Five electronic units of a mobile robot, about 1.3 kg in all, need a carrier above its battery; 500 a year. With z = 0 at their seating face, it fits between welded 20 mm square posts whose facing sides are at x -70 (y ±45) and x 190 (y ±75), and M4 screws come through the posts at z -13. M3 patterns are: motor driver 70 x 120 at (-8, 0), computer 75 x 75 at (120, 85), relay 52 x 40 at (16, -120), inertial unit two holes 28 apart in y at (10, 115), and a bare board 110 x 80 at (120, -90) held 8 mm up. A 12 mm hose passes at (124, 148), and a battery strap lies below at z -31. Toward the front, which is -x, the sheet of the lidar slot slants past on both sides, from (-130, ±28.5) to (-18, ±188.5), and is lowered past the carrier from above. The driver gives off heat.

The posts are already welded when this goes in, so the fit between them matters more than strength. I make it 259.5 mm long for a 260 mm gap; the screws draw its end lips over the 0.25 mm left at each post.

It is 2 mm 5052 aluminium, laser-cut and folded. Left bare, it gives the driver's flat case a metal seat to shed heat into. The lips hang 22 mm down, which stiffens the sheet, takes clinch nuts at z -13 and stays 9 mm above the battery strap. The load is small: 13 N spread over the span gives about 2 MPa.

The plate is 300 mm wide, with both front corners cut away, which keeps it about 24 mm clear of the lidar slot's sheet. Fourteen 3.4 mm holes take the cases' screws from below, and four 4.2 mm holes take standoffs for the bare board. A notch in one edge lets the hose pass.

The model, in build123d:

```python
"""Shelf. z = 0 is its top."""

from math import radians, tan
from build123d import *

BRACKET = 2  # sheet thickness
CLEAR = {3: 3.4, 4: 4.5, 5: 5.5, 6: 6.6}  # clearance holes
CLINCH = {4: (5.4, 7.9), 5: (6.4, 8.7)}  # self-clinching nut: hole, body
STANDOFF_D = 4.2
POST = 20
POST_X = (-80, 200)
POST_Y = (45, 75)
POSTS = [(x, s * y, way) for x, y, way in zip(POST_X, POST_Y, (1, -1)) for s in (-1, 1)]  # place, way to the shelf
OVERFLOW_WAY = (124, 148)  # the overflow hose drops into the base here
SHELF_Z, SHELF_HALF, SHELF_LIP_HALVES, SHELF_LIP, SHELF_CUT, SHELF_SCREW_Z = 140, 150, (70, 88), 22, 50, 127
SHELF_PLAY = 0.25  # to each welded post; the screws draw the lips over it
DRIVER_AT = (-8, 0)
DRIVER_HOLES = (70, 120)
COMPUTER_AT = (120, 85)
COMPUTER_HOLES = (75, 75)
IMU_AT = (10, 115)
IMU_HOLES = 28
RELAY_AT = (16, -120)
RELAY_HOLES = (52, 40)
CONTROL_AT = (120, -90)
CONTROL_HOLES = (110, 80)
TRAY_HOLE = 20
HOSE_D = 12
UP = (Align.CENTER, Align.CENTER, Align.MIN)
CUT = Mode.SUBTRACT


def grid(size, at=(0, 0)):
    """The four corners of a hole pattern."""
    a, b = size if isinstance(size, tuple) else (size, size)
    return [(at[0] + i * a / 2, at[1] + j * b / 2) for i in (-1, 1) for j in (-1, 1)]


def rods(places, d, z0, z1, mode=Mode.ADD, draft=0):
    """Upright cylinders; with draft they narrow from z0 toward z1."""
    far = d / 2 - abs(z1 - z0) * tan(radians(draft))
    with Locations(*[(x, y, min(z0, z1)) for x, y in places]):
        if draft:
            Cone(*((d / 2, far) if z1 > z0 else (far, d / 2)), abs(z1 - z0), align=UP, mode=mode)
        else:
            Cylinder(d / 2, abs(z1 - z0), align=UP, mode=mode)


def holes(places, d, z0, z1, draft=0):
    rods(places, d, z0, z1, CUT, draft)


def cross(at, along, d, length, mode=CUT):
    """A hole, or a pin, from a point along any direction."""
    with Locations(Plane(at, z_dir=along)):
        Cylinder(d / 2, length, align=UP, mode=mode)


def outline(plane, points):
    """A polygon; a third number rounds that corner."""
    with BuildSketch(plane) as sketch:
        Polygon(*[p[:2] for p in points], align=None)
        for x, y, radius in [p for p in points if len(p) > 2]:
            fillet(sketch.vertices().sort_by_distance((x, y, 0))[0], radius)
    return sketch.sketch


def folded(plane, points, t, r=None):
    """The section of a sheet bent at each point of a path, with the metal on the path's left."""
    r = r or t
    path = [Vector(*p) for p in points]
    ways = [(b - a).normalized() for a, b in zip(path, path[1:])]
    near, far = [], []
    for p, a, b in zip(path, ways[:1] + ways, ways + ways[-1:]):
        q = p + Vector(-a.Y - b.Y, a.X + b.X) * (t / (1 + a.dot(b)))
        turn = a.cross(b).Z
        radii = [(), ()] if abs(turn) < 1e-9 else [(r + t,), (r,)] if turn > 0 else [(r,), (r + t,)]
        near.append((p.X, p.Y, *radii[0]))
        far.append((q.X, q.Y, *radii[1]))
    return outline(plane, near + far[::-1])


def span(section, way, start, end, mode=Mode.ADD):
    """Extrudes a section that is drawn through the origin, from start to end along an axis."""
    extrude(Pos(way.direction * start) * section, amount=end - start, dir=way.direction, mode=mode)


def rounded(length, width, radius, z=0, at=(0, 0)):
    with BuildSketch(Plane.XY.offset(z)) as sketch:
        with Locations(at):
            RectangleRounded(length, width, radius)
    return sketch.sketch


IMU_SCREWS = [(0, -IMU_HOLES / 2), (0, IMU_HOLES / 2)]
SHELF_SCREWS = grid(DRIVER_HOLES, DRIVER_AT) + grid(COMPUTER_HOLES, COMPUTER_AT) + grid(RELAY_HOLES, RELAY_AT) + [(IMU_AT[0] + x, IMU_AT[1] + y) for x, y in IMU_SCREWS]

t, bend, x0, x1 = BRACKET, 2 * BRACKET, POST_X[0] + POST / 2 + SHELF_PLAY, POST_X[1] - POST / 2 - SHELF_PLAY
front, rear = SHELF_LIP_HALVES
half = [(x0 + bend, front), (x0 + bend + SHELF_CUT, SHELF_HALF, 5), (x1 - bend, SHELF_HALF, 5)]
with BuildPart() as shelf:
    span(outline(Plane.XY, half + [(p[0], -p[1], *p[2:]) for p in half[::-1]]), Axis.Z, -t, 0)
    span(folded(Plane.XZ, [(0, 0), (x0, 0), (x0, -SHELF_LIP)], t), Axis.Y, -front, front)
    span(folded(Plane.XZ, [(x1, -SHELF_LIP), (x1, 0), (0, 0)], t), Axis.Y, -rear, rear)
    for x, y, way in POSTS:
        cross((x, y, SHELF_SCREW_Z - SHELF_Z), (way, 0, 0), CLINCH[4][0], POST)
    holes(SHELF_SCREWS, CLEAR[3], -t, 0)
    holes(grid(CONTROL_HOLES, CONTROL_AT), STANDOFF_D, -t, 0)
    extrude(rounded(TRAY_HOLE, 2 * HOSE_D, 6, at=(OVERFLOW_WAY[0], SHELF_HALF + 2)), amount=-t, mode=CUT)  # notch for the overflow hose

result = shelf.part
```
